- Encloses the belt drive of a servo cylinder, carries its motor, and passes the leg's whole force of 3.8 kN, push or pull, from foot to barrel.
- Datum: ball screw axis, z 0 at the foot's face, x toward the motor.
- Barrel end at z 50: spigot Ø39.95 × 4 mm, four M5 screws on a 38 mm square, put in from below.
- Motor, also at z 50, centred at x 66.6 and adjustable by ±1.5 mm: 60 mm square, pilot Ø50 × 3 mm, four M5 screws on Ø70. They pull on two loose tapped bars, 8.5 × 6.35 mm, below the deck. The motor goes in with its Ø32 pulley on.
- Belt: 15 mm wide, top edge at z 37. Screw pulley Ø49.8, fitted from below.
- Foot: spigot Ø58.8 × 2 mm, M5 screws at x and y ±27.5 mm.
- Sheet cover below: 68.3 × 60.4 × 1.9 mm from x 31.9, two M4 screws at x 95, y ±10.
- 360 a year.

At 360 a year a die-casting tool is hard to pay back, so the housing is milled from 6061-T6. It is pocketed from below and bored from above, and measures 136 × 64 × 50 mm.

The leg's force runs from the foot's screws, up the corners round the screw room, into a 10 mm deck. Each corner takes 3,800 / 4 = 950 N in an M5 thread 14 mm deep. Beside the big pulley the wall narrows to 4.4 mm, which gives the belt 1 mm of room.

Under the motor the deck is only 6 mm thick. The nut bars need 6.35 mm and the belt starts 13 mm down, so 0.65 mm stays free; at 10 mm they would hang beside the running belt, about half a millimetre from its back.

The motor's recess and screw holes are slots, 3 mm longer than wide, for tensioning. A 39 mm wide opening lets its pulley through. Below, a Ø59 register centres the foot and passes the screw's pulley, and a 2 mm rebate takes the cover.

CAD program (build123d, mm):

```python
"""Belt housing. Open below at z = 0, the ball screw on the z axis; barrel and motor stand on its deck."""

import math
from build123d import *

PITCH = {3: 0.5, 4: 0.7, 5: 0.8, 6: 1.0, 10: 1.5}
TAP_DRILL = {4: 3.3, 5: 4.2, 6: 5.0, 10: 8.5}
CLEAR = {4: 4.5, 5: 5.5, 6: 6.6}
CBORE = {4: (7.6, 4.2), 5: (9.5, 5.5), 6: (11.0, 6.5)}  # diameter, depth
LEAD_IN = 0.5
MILLED_PLAY = 0.2
HOUSING_H = 50
HOUSING_W = 64
HOUSING_IN = -34
HOUSING_OUT = 102
DECK_T, ROOM_R, SCREW_ROOM, BELT_PLAY = 10, 6, 49, 1
MOTOR_DECK_T = 6  # lifts the nut bars clear of the belt
MOTOR_ROOM_X, MOTOR_ROOM_W, BOSS_X, BOSS_W, ROOM_END = 34.5, 58.8, 89, 34.8, 99.4
CLEVIS_M, CLEVIS_X, CLEVIS_TAP = 5, 27.5, 14  # four screws on a square
REGISTER_D, REGISTER_DEPTH = 59, 2.5  # takes the clevis's spigot
REBATE_DEPTH = 2
REBATE_X = 31.5
REBATE_RIM = 1.4
REBATE_R = 3.5
COVER_M, COVER_X, COVER_Y, COVER_TAP = 4, 95, 10, 10
CENTRES, TENSION = 66.6, 1.5  # pulley centres for a 260 mm belt, and the motor's travel each way
PULLEY_PASS = 39
MOTOR_TEETH = 18
SCREW_TEETH = 32
BELT_PITCH = 5
BELT_BACK = 1.7
PITCH_OFFSET = 0.57
MOTOR_PULLEY_R, SCREW_PULLEY_R = (teeth * BELT_PITCH / math.tau - PITCH_OFFSET for teeth in (MOTOR_TEETH, SCREW_TEETH))
BELT_LEAVES = math.degrees(math.acos((SCREW_PULLEY_R - MOTOR_PULLEY_R) / CENTRES))  # on both pulleys, from the x axis
MOTOR_PCD, MOTOR_M = 70, 5
MOTOR_PILOT_D, MOTOR_PILOT_L = 50, 3
MOTOR_HOLE = MOTOR_PCD / 2 / math.sqrt(2)
MOTOR_RECESS = (MOTOR_PILOT_D + MILLED_PLAY, MOTOR_PILOT_L + 1)  # in the deck: width and depth
TIE_X, TIE_M = 19, 5  # tie screws on the 38 square of ISO 15552, 40 bore
BORE = 40
UP = (Align.CENTER, Align.CENTER, Align.MIN)
C = LEAD_IN


def broken(points):
    """A closed profile as (radius, z) corners, with its chamfers cut."""
    corners = [Vector(p[0] / 2, p[1]) for p in points]
    out = []
    for k, (p, here) in enumerate(zip(points, corners)):
        if len(p) == 2:
            out.append(here)
        else:
            out += [here + (other - here).normalized() * p[2] for other in (corners[k - 1], corners[(k + 1) % len(corners)])]
    return [(v.X, v.Y) for v in out]


def half_section(*points):
    with BuildSketch(Plane.XZ) as section:
        with BuildLine():
            Polyline(*broken(points), close=True)
        make_face()
    return section.sketch


def drill_depth(m, thread_depth):
    return thread_depth + 3 * PITCH[m]


def tapped(m, depth):
    """A blind tapped hole, down from z = 0, with the drill's point."""
    d, deep = TAP_DRILL[m], drill_depth(m, depth)
    with BuildPart(mode=Mode.PRIVATE) as hole:
        revolve(half_section((0, 0), (m, 0), (m, -depth), (d, -depth), (d, -deep), (0, -deep - 0.3 * d)), Axis.Z)
    return hole.part


def seat(d, depth, through=False):
    """A bore with a lead-in, down from z = 0; a through bore has one at each end."""
    far = [(d, -depth + C), (d + 2 * C, -depth)] if through else [(d, -depth)]
    with BuildPart(mode=Mode.PRIVATE) as bore:
        revolve(half_section((0, 0), (d + 2 * C, 0), (d, -C), *far, (0, -depth)), Axis.Z)
    return bore.part


def four(x, y):
    return [(x, y), (-x, y), (-x, -y), (x, -y)]


ROOM_DEPTH, MOTOR_ROOM_DEPTH = HOUSING_H - DECK_T, HOUSING_H - MOTOR_DECK_T
REBATE = (REBATE_X, HOUSING_OUT - REBATE_RIM, HOUSING_W / 2 - REBATE_RIM)  # from x, to x, half its width
MOTOR_SCREWS = [(CENTRES + x, y) for x, y in four(MOTOR_HOLE, MOTOR_HOLE)]
TIE_ROOM = (-SCREW_ROOM / 2, SCREW_ROOM / 2, -SCREW_ROOM / 2, SCREW_ROOM / 2, ROOM_R)  # from x, to x, from y, to y, corner radius
MOTOR_ROOMS = [
    (MOTOR_ROOM_X, BOSS_X, -MOTOR_ROOM_W / 2, MOTOR_ROOM_W / 2, ROOM_R),
    (CENTRES, ROOM_END, BOSS_W / 2, MOTOR_ROOM_W / 2, ROOM_R - 0.1),
    (CENTRES, ROOM_END, -MOTOR_ROOM_W / 2, -BOSS_W / 2, ROOM_R - 0.1),
]


def belt_outline(out):
    """Round both pulleys, so far outside their teeth."""
    with BuildSketch() as outline:
        with BuildLine():
            big = CenterArc((0, 0), SCREW_PULLEY_R + out, BELT_LEAVES, 360 - 2 * BELT_LEAVES)
            small = CenterArc((CENTRES, 0), MOTOR_PULLEY_R + out, -BELT_LEAVES, 2 * BELT_LEAVES)
            Line(big @ 1, small @ 0)
            Line(small @ 1, big @ 0)
        make_face()
    return outline.sketch


with BuildPart() as housing:
    with Locations((HOUSING_IN, 0)):
        Box(HOUSING_OUT - HOUSING_IN, HOUSING_W, HOUSING_H, align=(Align.MIN, Align.CENTER, Align.MIN))
    extrude(belt_outline(BELT_BACK + BELT_PLAY), ROOM_DEPTH, mode=Mode.SUBTRACT)
    for rooms, depth in (([TIE_ROOM], ROOM_DEPTH), (MOTOR_ROOMS, MOTOR_ROOM_DEPTH)):
        with BuildSketch():
            for x0, x1, y0, y1, r in rooms:
                with Locations(((x0 + x1) / 2, (y0 + y1) / 2)):
                    RectangleRounded(x1 - x0, y1 - y0, r)
        extrude(amount=depth, mode=Mode.SUBTRACT)
    Cylinder(REGISTER_D / 2, REGISTER_DEPTH, align=UP, mode=Mode.SUBTRACT)
    with BuildSketch():
        with Locations(((REBATE[0] + REBATE[1]) / 2, 0)):
            RectangleRounded(REBATE[1] - REBATE[0], 2 * REBATE[2], REBATE_R)
    extrude(amount=REBATE_DEPTH, mode=Mode.SUBTRACT)
    deck = Plane.XY.offset(HOUSING_H)
    with Locations(deck):
        add(seat(BORE, DECK_T), mode=Mode.SUBTRACT)
    with BuildSketch(deck):  # the motor slides here to tension the belt
        with Locations((CENTRES, 0)):
            SlotCenterToCenter(2 * TENSION, MOTOR_RECESS[0])
    extrude(amount=-MOTOR_RECESS[1], mode=Mode.SUBTRACT)
    chamfer(housing.faces().sort_by(Axis.Z)[-1].inner_wires().sort_by(Axis.X)[-1].edges(), C)
    with BuildSketch(deck):
        with Locations((CENTRES, 0)):
            SlotCenterToCenter(2 * TENSION, PULLEY_PASS)
        with Locations(*MOTOR_SCREWS):
            SlotCenterToCenter(2 * TENSION, CLEAR[MOTOR_M])
        with Locations(*four(TIE_X, TIE_X)):
            Circle(CLEAR[TIE_M] / 2)
    extrude(amount=-DECK_T, mode=Mode.SUBTRACT)
    with Locations(*[(x, y, ROOM_DEPTH) for x, y in four(TIE_X, TIE_X)]):
        Cylinder(CBORE[TIE_M][0] / 2, CBORE[TIE_M][1], align=UP, mode=Mode.SUBTRACT)
    with Locations(*[Pos(x, y, 0) * Rot(180, 0, 0) for x, y in four(CLEVIS_X, CLEVIS_X)]):
        add(tapped(CLEVIS_M, CLEVIS_TAP), mode=Mode.SUBTRACT)
    with Locations(*[Pos(COVER_X, y, REBATE_DEPTH) * Rot(180, 0, 0) for y in (COVER_Y, -COVER_Y)]):
        add(tapped(COVER_M, COVER_TAP), mode=Mode.SUBTRACT)

result = housing.part
```
